A vertical Ø20 mm spindle runs in two 20 × 42 × 12 mm ball bearings, and a part is needed to set the distance between their inner rings. The outer rings rest against housing shoulders 12 mm apart, in a housing bored to Ø36 mm between them. An M20 × 1 locknut draws the inner rings together with up to 5 kN, and the bearings must then run without play but turn freely. The inner rings' side faces reach Ø27 mm. One is needed a year, for clean indoor use.

The nut should be pulled fully tight without crushing the bearings, so this ring decides the preload. It is nominally 12 mm long. Its faces are ground to suit the measured housing and bearings, until the tight nut leaves only a light preload.

I turn it from C45 steel. The bore is 20.1 mm, which slides over the spindle. The outside is 25 mm, so the ring bears only on the inner rings and stays clear of the outer ones. That leaves about 148 mm² at the chamfered end, and 5 kN gives 34 MPa.

One end of the bore has a 0.4 mm lead-in for the spindle. There is nothing else on the part, because the two parallel faces are what matter. It is oiled rather than coated, since a coating would change the ground length.

CAD program (CadQuery, mm):

```python
"""Bearing spacer."""

import cadquery as cq

LEAD = 0.4  # lead-in of bores, spigots and shaft ends
PAN_BEARING = (20, 42, 12)  # 6004
HOUSING_FOOT = 141
UPPER_BEARING_Z = 165
SPINDLE_SHOULDER_D = 25

BEARING_SPACER_Z, BEARING_SPACER_BORE = HOUSING_FOOT + PAN_BEARING[2], PAN_BEARING[0] + 0.1

spacer = (
    cq.Workplane("XY", origin=(0, 0, BEARING_SPACER_Z))
    .circle(SPINDLE_SHOULDER_D / 2)
    .circle(BEARING_SPACER_BORE / 2)
    .extrude(UPPER_BEARING_Z - BEARING_SPACER_Z)
    .faces(">Z")
    .edges(cq.selectors.RadiusNthSelector(0))
    .chamfer(LEAD)
)

result = spacer
```
